A ladder leads to a platform, leaning 20° from the upright, and is taken off for transport by one person. This is its side member, two per ladder, 24 a year.

- The foot rests flat on concrete.
- At the top an M10 bolt holds each side member to a lug, 2,160 mm above the floor. The lugs' inner faces are 345 mm apart.
- Between the members are welded treads, which need at least 290 mm of clear width.
- A handrail is welded on, up to 2,440 mm from the foot, measured along the member.
- Load: a man with a box of nails, 1,200 N, on any tread.
- The bolt must not squash the member.

One person lifts the ladder off, so it is aluminium: 6063-T6 hollow section, 70 × 25 × 2 mm, about 2.4 kg a stile. Two 25 mm stiles between lugs 345 mm apart leave 295 mm for the treads. Treads of the full 295 mm would leave the welded ladder no play between the lugs, so they must be sawn to 293 mm: 2 mm of play, and still over the 290 mm needed.

Leaning at 20°, the ladder feels 1,200 × sin 20° = 410 N across it. Over 2,300 mm that bends it with 236,000 N·mm. Even if one stile took it all, a section modulus of about 5,700 mm³ gives 41 MPa, low enough beside welds, where this alloy softens.

The stile is sawn 2,500 mm long on its centre line, 60 mm past the handrail, with its foot cut at 20° to stand flat. At 2,299 mm along it, which is 2,160 mm up, a 20 mm hole goes through both walls. It takes a bush round the M10 bolt, so tightening doesn't crush the thin tube.

The part in CadQuery (millimetres):

```python
"""Ladder stile, drawn upright: z runs along it from the middle of its foot, and the floor is tilted by the ladder's lean."""

import math
import cadquery as cq


def cos(angle):
    return math.cos(math.radians(angle))


COLUMN_TOP = 2115
FRAME_TUBE = (60, 60, 4)
HEAD_BAR_T = 15
PLATFORM_Z = COLUMN_TOP + HEAD_BAR_T + FRAME_TUBE[1] / 2
LADDER_LEAN = 20
STILE = (70, 25, 2)
STILE_L = 2500
LADDER_BUSH = (20, 4)


def tube(section, low, high):
    w, h, wall = section
    plane = cq.Workplane("XY", origin=(0, 0, low))
    outer = plane.rect(w, h).extrude(high - low).edges("|Z").fillet(2 * wall)
    inner = (
        plane.rect(w - 2 * wall, h - 2 * wall)
        .extrude(high - low)
        .edges("|Z")
        .fillet(wall)
    )
    return outer.cut(inner)


def make_ladder_stile():
    floor = (
        cq.Workplane("XY")
        .box(3 * STILE[0], 3 * STILE[0], 2 * STILE[0])
        .translate((0, 0, -STILE[0]))
        .rotate((0, 0, 0), (0, 1, 0), LADDER_LEAN)
    )
    bush_hole = (
        cq.Workplane("XZ")
        .center(0, PLATFORM_Z / cos(LADDER_LEAN))
        .circle(LADDER_BUSH[0] / 2)
        .extrude(STILE[1], both=True)
    )
    return tube(STILE, -STILE[0], STILE_L).cut(floor).cut(bush_hole)


result = make_ladder_stile()
```
